- First gear on a small 6 V motor; turns at up to 9,100 rpm, 2 mN m at stall.
- Datum: the motor's front face; distances run along its shaft.
- Shaft: plain steel, 2.00 mm, from a boss at 1.6 to its end at 9.0. No flat or key.
- Mate: a plastic face gear of 22 teeth, module 0.5, 20 degrees, for 8 teeth on this part. Its axis crosses the shaft's line at right angles, 13.1 mm from the datum. Its teeth lie 5.25 to 6.15 mm from that axis; their tips come within 1.70 mm of the shaft's axis and their roots lie at 2.75 mm.
- Greased, in a closed plastic case, indoors; should run quietly.
- 100,000 pieces a year.

Two limits squeeze this gear: a 2 mm shaft inside and a face gear whose teeth come within 1.70 mm of the axis. The root can therefore be 3.15 mm across, which leaves 0.12 mm to those tips and a wall of 0.6 mm round the bore. The tips, at 5.3 mm, stay 0.1 mm off the other gear's roots.

Eight teeth of module 0.5 would be badly undercut, so the profile is shifted outward by 0.4 module.

I mould it in acetal, which runs quietly against another plastic gear. The bore is 1.96 mm, a press of 0.04 mm. That stretches the wall by 2 %, which acetal bears, though its grip after years of creep needs a test. The tooth force at stall is only about 1 N.

It is 5 mm long and ends flush with the shaft. The mesh uses 0.9 mm of that, so its exact place on the shaft doesn't matter, and the rest is grip. Both ends of the bore are chamfered for pressing.

The part in FreeCAD (millimetres):

```python
"""Motor pinion. z runs along the shaft, away from the motor; z = 0 is the end nearest the motor, 4.0 mm from its front face."""

import math
import FreeCAD as App
import Part
from FreeCAD import Vector

SHAFT_D = 2
MODULE, PRESSURE_ANGLE, THINNING, WHEEL_ADDENDUM = 0.5, 20, 0.05, 0.6
PINION_TEETH = 8
PINION_SHIFT = 0.4
PINION_TIP_D = 5.3
MOTOR_PINION_ROOT_D = 3.15
PINION_L = 5
PRESS = 0.04


def polar(centre, radius, angle):
    return centre + Vector(radius * math.cos(math.radians(angle)), radius * math.sin(math.radians(angle)), 0)


def turned(points):
    profile = Part.makePolygon([Vector(x, 0, z) for x, z in points + points[:1]])
    return Part.Face(profile).revolve(Vector(0, 0, 0), Vector(0, 0, 1), 360)


def tip_radius(teeth):
    return PINION_TIP_D / 2 if teeth == PINION_TEETH else MODULE * teeth / 2 + WHEEL_ADDENDUM


def base_radius(teeth):
    return MODULE * teeth / 2 * math.cos(math.radians(PRESSURE_ANGLE))


def half_tooth(teeth, r):
    """Half the angle that an involute tooth takes up at that radius."""
    shift, alpha, a = PINION_SHIFT * (teeth == PINION_TEETH), math.radians(PRESSURE_ANGLE), math.acos(min(base_radius(teeth) / r, 1))
    thick = MODULE * (math.pi / 2 + 2 * shift * math.tan(alpha)) - THINNING
    return math.degrees(thick / (MODULE * teeth) + math.tan(alpha) - alpha - math.tan(a) + a)


def spur_teeth(teeth, z0, z1, root_d=None):
    """Involute teeth, the first along +x."""
    root, tip = root_d / 2 if root_d else MODULE * (teeth / 2 - 1.25), tip_radius(teeth)
    start, step, foot_angle = max(base_radius(teeth), root), 360 / teeth, half_tooth(teeth, root)
    centre = Vector(0, 0, z0)
    edges = []
    for k in range(teeth):
        flanks = [[polar(centre, r, k * step + s * half_tooth(teeth, r)) for r in (start, (start + tip) / 2, tip)] for s in (-1, 1)]
        feet = [polar(centre, root, k * step + a) for a in (-foot_angle, foot_angle, step / 2, step - foot_angle)]
        if start > root:
            edges.append(Part.LineSegment(feet[0], flanks[0][0]).toShape())
        edges.append(Part.Arc(*flanks[0]).toShape())
        edges.append(Part.LineSegment(flanks[0][2], flanks[1][2]).toShape())
        edges.append(Part.Arc(*reversed(flanks[1])).toShape())
        if start > root:
            edges.append(Part.LineSegment(flanks[1][0], feet[1]).toShape())
        edges.append(Part.Arc(*feet[1:]).toShape())
    return Part.Face(Part.Wire(edges)).extrude(Vector(0, 0, z1 - z0))


def bore(d, z0, z1):
    return turned([(0, z0), (d / 2 + 0.2, z0), (d / 2, z0 + 0.3), (d / 2, z1 - 0.3), (d / 2 + 0.2, z1), (0, z1)])


pinion = spur_teeth(PINION_TEETH, 0, PINION_L, MOTOR_PINION_ROOT_D)
pinion = pinion.cut(bore(SHAFT_D - PRESS, 0, PINION_L))

result = pinion
Part.show(result)
```
